Bonded to the front of a humanoid robot's lower torso cover, this coloured trim surrounds a dark belly panel and carries no load but a visitor's hand. From the middle of the cover's top seam, the cover is 248 mm wide and 97 mm deep in front 19 mm down, and 204 wide and 88 deep 224 mm down. The panel's half-width is 63.5 mm at 1 mm down, 69.5 at 24, 63.5 at 58, 40.5 at 76, 34.5 at 129.5, 12.5 at 131.5 and 8.5 at its foot, 137.5 down, with the corners at 24, 58 and 129.5 down rounded to radii of 40, 25 and 10 mm, and its edge stands 1.5 mm off the cover; a camera housing below has a half-width of 30 mm at 204 mm down and 51 mm at 231, and fifty trims are needed a year.

The back has to follow a double-curved cover closely or the bond line will show. Sintered PA12 takes that surface straight from the cover's shape, less 0.1 mm for glue, and needs no mould for a piece that may be restyled.

It is one piece, 214 mm wide at the top, so both arms line up when it is glued. The opening leaves about 0.5 mm round the panel, but 0.3 mm along the slanted edges between 58 and 76 mm down, and runs out at the top. Most of the trim is 3.4 mm thick. A band round the opening is 5.4 mm, which stands 4 mm over the panel's edge and shades the gap. At the bottom two narrow tails pass the camera housing with about 0.5 mm of play. A slit 116 mm long and 4 mm high crosses the lower part, over a short upright groove. The visible side is painted.

The part in CadQuery (millimetres):

```python
"""Belly frame. The robot faces -y, and the middle of the cover's top seam is at (0, 0, 1224)."""

import math
import cadquery as cq

GLUE = 0.1
TORSO_ROWS = [(930, -56, 56, -84, 84, 2.8, 3), (965, -72, 72, -86, 90, 2.8, 3), (1000, -102, 102, -88, 98, 2.8, 3), (1030, -119, 119, -90, 106, 2.8, 3), (1060, -122, 122, -92, 111, 2.8, 3),
              (1137, -116, 116, -94, 118, 2.8, 3), (1205, -124, 124, -97, 124, 3, 3), (1240, -130, 130, -100, 126, 3.1, 3), (1283, -132, 132, -104, 126, 3.2, 3), (1330, -132, 132, -104, 122, 3.2, 3),
              (1370, -130, 130, -96, 110, 3.2, 3), (1396, -125, 125, -81, 92, 3.2, 3), (1410, -116, 116, -67, 78, 3.2, 3), (1417, -102, 102, -52, 64, 3.2, 3)]
BELLY_EDGE = [(107, 1223), (103, 1181, 90), (93, 1147, 90), (75, 1103, 90), (63, 1066, 90), (51, 1030, 40), (48, 992), (0, 992)]
BELLY_WINDOW = [(0, 1086), (9, 1086), (13, 1092), (35, 1094, 10), (41, 1148), (64, 1166, 25), (70, 1200, 40), (64, 1223)]
BELLY_STEP = [(88, 1223), (86, 1180), (79, 1147), (61, 1135), (52, 1082), (0, 1079)]
SLIT_Z = 1072
SLIT_X = 58
PELVIS_NOSE = [(30, -93, 1020), (29, -112, 1002), (40, -130, 969), (40, -123, 929), (38, -100, 917), (51, -86, 993), (56, -72, 962), (56, -72, 925), (30, -72, 1015)]
Y = cq.Vector(0, 1, 0)


def both(points):
    """The points and their mirror images across x = 0."""
    return [(s * p[0], *p[1:]) for p in points for s in ((1, -1) if p[0] else (1,))]


def whole(half):
    """An outline from its half on the +x side."""
    return [*half, *((-p[0], *p[1:]) for p in half[::-1] if p[0])]


def polygon(points):
    """A sketch through points (u, v) or (u, v, corner radius)."""
    sketch = cq.Sketch().polygon([p[:2] for p in [*points, points[0]]])
    for u, v, *radius in points:
        if radius:
            sketch = sketch.vertices(cq.selectors.NearestToPointSelector((u, v, 0))).fillet(radius[0]).reset()
    return sketch


def prism(low, high, *outlines):
    """Extrudes outlines in (x, z) from low to high along y."""
    return cq.Workplane("XZ", origin=(0, high, 0)).placeSketch(*(polygon(o) for o in outlines)).extrude(high - low)


def running(steps):
    """The running totals of steps, from 0."""
    run = [0]
    for step in steps:
        run.append(run[-1] + step)
    return run


def smooth(rows, z):
    """The row at z, on curves that pass through the given rows and never overshoot them."""
    k = min(max(sum(r[0] <= z for r in rows) - 1, 0), len(rows) - 2)
    rates = [[(v - u) / (b[0] - a[0]) for u, v in zip(a, b)] for a, b in zip(rows, rows[1:])]
    slopes = [rates[0], *([2 * p * q / (p + q) if p * q > 0 else 0 for p, q in zip(a, b)] for a, b in zip(rates, rates[1:])), rates[-1]]
    h = rows[k + 1][0] - rows[k][0]
    t = (z - rows[k][0]) / h
    return [(1 + 2 * t) * (1 - t) ** 2 * a + t * (1 - t) ** 2 * h * p + t * t * (3 - 2 * t) * b + t * t * (t - 1) * h * q for a, b, p, q in zip(rows[k], rows[k + 1], slopes[k], slopes[k + 1])]


def stations(rows, step):
    """Heights at even steps along the surface."""
    fine = [smooth(rows, rows[0][0] + (rows[-1][0] - rows[0][0]) * k / 400) for k in range(401)]
    run = running(math.hypot(b[0] - a[0], max(abs(v - u) for u, v in zip(a[1:5], b[1:5]))) for a, b in zip(fine, fine[1:]))
    count = min(max(round(run[-1] / step), 8), 36)
    heights = list(zip(run, (r[0] for r in fine)))[::10]
    return [smooth(heights, run[-1] * k / count)[1] for k in range(count + 1)]


def section(z, x0, x1, y0, y1, front, back):
    """An outline that is widest at y = 0: fullness 2 is an ellipse, 6 nearly square."""
    x, half, edges = (x0 + x1) / 2, (x1 - x0) / 2, []
    for depth, power in ((y0, front), (y1, back)):
        turns = [k * math.pi / 200 for k in range(201)]
        fine = [cq.Vector(x + half * math.copysign(abs(math.cos(t)) ** (2 / power), math.cos(t)), depth * abs(math.sin(t)) ** (2 / power) * (0 < k < 200), z) for k, t in enumerate(turns)]
        run = running((b - a).Length for a, b in zip(fine, fine[1:]))
        points = [fine[0]]
        for k in range(1, 14):
            s = run[-1] * k / 14
            i = sum(r <= s for r in run) - 1
            points.append(fine[i] + (fine[i + 1] - fine[i]) * ((s - run[i]) / (run[i + 1] - run[i])))
        points.append(fine[-1])
        ways = [Y * math.copysign(run[-1] / 14, way * depth) for way in (1, -1)]
        edges.append(cq.Edge.makeSpline(points, tangents=ways, parameters=list(range(15)), scale=False))
    return cq.Wire.assembleEdges(edges)


def inset(rows, wall):
    """Rows moved in by wall, square to the surface."""
    near = [(rows[max(k - 1, 0)], rows[min(k + 1, len(rows) - 1)]) for k in range(len(rows))]
    return [(r[0], *(r[i] + wall * min(math.hypot(1, (b[i] - a[i]) / (b[0] - a[0])), 4) * (1 if i % 2 else -1) for i in range(1, 5)), *r[5:]) for r, (a, b) in zip(rows, near)]


def sculpt(rows, wall):
    """A smooth solid through rows moved in by wall; a negative wall grows it."""
    rows, past = inset(rows, wall), math.copysign(0.5, wall)
    rows = [(rows[0][0] - past, *rows[0][1:]), *rows[1:-1], (rows[-1][0] + past, *rows[-1][1:])]
    return cq.Solid.makeLoft([section(*smooth(rows, z)) for z in stations(rows, 14)])


def layer(rows, height, *outlines, front=-200, back=-12):
    """What lies behind outlines in (x, z), up to height over a sculpted solid's front."""
    return prism(front, back, *outlines).intersect(sculpt(rows, -height))


def gem(points):
    """The faceted solid that wraps the points."""
    points = [cq.Vector(*p) for p in points]
    facets = {}
    for i, a in enumerate(points):
        for j, b in enumerate(points[:i]):
            for c in points[:j]:
                normal = (b - a).cross(c - a).normalized()
                heights = [(p - a).dot(normal) for p in points]
                if max(heights) < 1e-6 or min(heights) > -1e-6:
                    facets[tuple(k for k, h in enumerate(heights) if abs(h) < 1e-6)] = normal
    faces = []
    for spots, normal in facets.items():
        corners = [points[k] for k in spots]
        middle = sum(corners, cq.Vector(0, 0, 0)) * (1 / len(corners))
        u = corners[0] - middle
        v = normal.cross(u)
        corners.sort(key=lambda p: math.atan2((p - middle).dot(v), (p - middle).dot(u)))
        faces.append(cq.Face.makeFromWires(cq.Wire.makePolygon(corners, close=True)))
    return cq.Solid.makeSolid(cq.Shell.makeShell(faces))


slit = cq.Workplane(origin=(0, -95, SLIT_Z)).box(2 * SLIT_X, 50, 4).edges("|Y").fillet(1.9)
groove = cq.Workplane(origin=(-0.5, -120, 1022)).box(1, 24.5, 44, centered=False)
nose = gem(both([(x + 0.4 * (x > 0), y - 0.4, z + 0.4) for x, y, z in PELVIS_NOSE]))

frame = (
    layer(TORSO_ROWS, 3.5, whole(BELLY_EDGE[:-1]))
    .union(layer(TORSO_ROWS, 5.5, whole([(BELLY_STEP[0][0], 1222), *BELLY_STEP[1:-1]]), whole([(37, 1066), (24, 1022)])))
    .cut(prism(-200, 0, whole([*BELLY_WINDOW[1:], (64, 1230)])))
    .cut(slit)
    .cut(groove)
    .cut(nose)
    # Leaves a bond line to the torso shell.
    .cut(sculpt(TORSO_ROWS, -GLUE))
)

result = frame
```
